We need twelve of these a year. Four stand between the two decks of a small outdoor robot and hold them 88 mm apart, face to face. Nothing else braces the decks against each other.

Each deck is 4 mm thick and has a 13.5 mm hole on the post's axis. An M12 x 20 bolt comes through it from outside, at both ends. The lower deck's nearest edge is 13 mm from that axis, and the post shouldn't stand out past it.

Load: up to 60 N along the post, with knocks from the side. Used in dry weather, handled with bare hands.

The load is small, so stiffness of the joint decides the shape. With no bracing, the decks stay square only if each post has a broad, square face. I make it 25 mm in diameter, the most that stays inside the deck's edge with half a millimetre to spare. That leaves a ring about 5 mm wide bearing round the 13.5 mm hole.

It is turned from 6061 bar to 88 mm, with both faces square to the axis. A 10.2 mm hole runs right through, and each end is tapped M12 for 26 mm. The bolt enters 16 mm, so it can't run out of thread before it clamps. The wall round the thread is 6.5 mm.

The ends have 0.5 mm chamfers, which start the bolt and take off the sharp edge.

CAD program (OpenSCAD, mm):

```openscad
// Post.

$fn = 96;

CORE = 10.2;  // M12
LEAD_IN = 0.5;
POST_H = 88;
POST_D = 25;
POST_THREAD = 26;
THREAD_D = 12;

// A turned profile (r, z)
POST_PROFILE = [
    [THREAD_D / 2, LEAD_IN],
    [THREAD_D / 2 + LEAD_IN, 0],
    [POST_D / 2 - LEAD_IN, 0],
    [POST_D / 2, LEAD_IN],
    [POST_D / 2, POST_H - LEAD_IN],
    [POST_D / 2 - LEAD_IN, POST_H],
    [THREAD_D / 2 + LEAD_IN, POST_H],
    [THREAD_D / 2, POST_H - LEAD_IN],
    [THREAD_D / 2, POST_H - POST_THREAD],
    [CORE / 2, POST_H - POST_THREAD],
    [CORE / 2, POST_THREAD],
    [THREAD_D / 2, POST_THREAD]
];

module post() {
    rotate_extrude()
        polygon(POST_PROFILE);
}

post();
```
